A motor pod on our spraying drone is open underneath and needs a floor that also carries its speed controller.

The datum is the rotor's axis, with x outward along the arm. The pod's rim has corners at (67, ±28), (28, ±67), (-28, ±67) and (-70, ±38), with M4 threads at (45, ±42) and (-27, ±61). The controller weighs 340 g. It has a 60 x 94 mm base centred on x = -14, lying on the floor's upper face, with M4 threads 20 mm fore and aft and 41.5 mm to either side of its centre. From that base, cooling fins over 46 x 70 mm reach 8 mm down and need the rotor's wash. A status lamp on an M12 stud shows downward at (34, 28).

It is hosed down daily. Two per aircraft, 800 a year.

Everything here lies in one plane, so a flat plate will do: 5052 sheet, 2.5 mm thick, laser-cut and anodised against the spray. It needs no bends and no tool.

The outline follows the pod's rim, with 2 mm corner radii. The controller's heat decides the middle. A window of 49 x 72 mm lets the fins through with at least 1 mm of room all round, and 5.5 mm of their height stands below the sheet in the wash. Round the window the base still rests on a ledge, 5.5 mm wide along the sides and 11 mm at the ends, where heat also passes into the plate.

Four 4.5 mm holes fix the plate to the pod and four more take the controller's screws, so the controller can be fitted to the floor before the pod is shut. The lamp has a 12.3 mm hole.

CAD program (FreeCAD, mm):

```python
"""Front floor."""

import math
import FreeCAD as App
import Part
from FreeCAD import Vector

OCTAGON = 67
OCTAGON_SIDE = 28
HOUSING_NECK = (-72, 37)
HOUSING_LOW = -31
CLAMP_GAP = 1
FLOOR_SCREWS = [(x, y * side) for x, y in ((45, 42), (-27, 61)) for side in (-1, 1)]
SHEET = 2.5
LAMP_AT = (34, 28)
LAMP_HOLE = 12.3
ESC_X = -14
ESC_SINK = (48, 70, 8)
ESC_SCREWS = [(ESC_X + x, y) for x in (-20, 20) for y in (-41.5, 41.5)]
CLEAR = {3: 3.4, 4: 4.5, 5: 5.5, 6: 6.6, 8: 8.5}


def tan(degrees):
    return math.tan(math.radians(degrees))


def rounded(corners, radius, thickness):
    """A plate from corners (x, y), with its upright edges rounded."""
    points = [Vector(x, y, 0) for x, y in corners]
    face = Part.Face(Part.makePolygon(points + points[:1]))
    plate = face.extrude(Vector(0, 0, thickness))
    upright = [e for e in plate.Edges if e.BoundBox.ZLength > thickness / 2]
    return plate.makeFillet(radius, upright)


HOUSING_PLAN = [(OCTAGON, OCTAGON_SIDE), (OCTAGON_SIDE, OCTAGON), (-OCTAGON_SIDE, OCTAGON)]
STEP_FOOT = HOUSING_NECK[0] + (CLAMP_GAP - HOUSING_LOW) * tan(3)

thickness = SHEET

half = [*HOUSING_PLAN, (STEP_FOOT, HOUSING_NECK[1] + 1)]
plate = rounded(half + [(x, -y) for x, y in reversed(half)], 2, thickness)

dx, dy = (ESC_SINK[0] + 1) / 2, (ESC_SINK[1] + 2) / 2
window = [(ESC_X - dx, -dy), (ESC_X + dx, -dy), (ESC_X + dx, dy), (ESC_X - dx, dy)]
cuts = [rounded(window, 1, thickness)]

holes = [(centre, CLEAR[4]) for centre in FLOOR_SCREWS + ESC_SCREWS] + [(LAMP_AT, LAMP_HOLE)]
for (x, y), d in holes:
    cuts.append(Part.makeCylinder(d / 2, thickness + 2, Vector(x, y, -1)))

result = plate.cut(cuts)
Part.show(result)
```
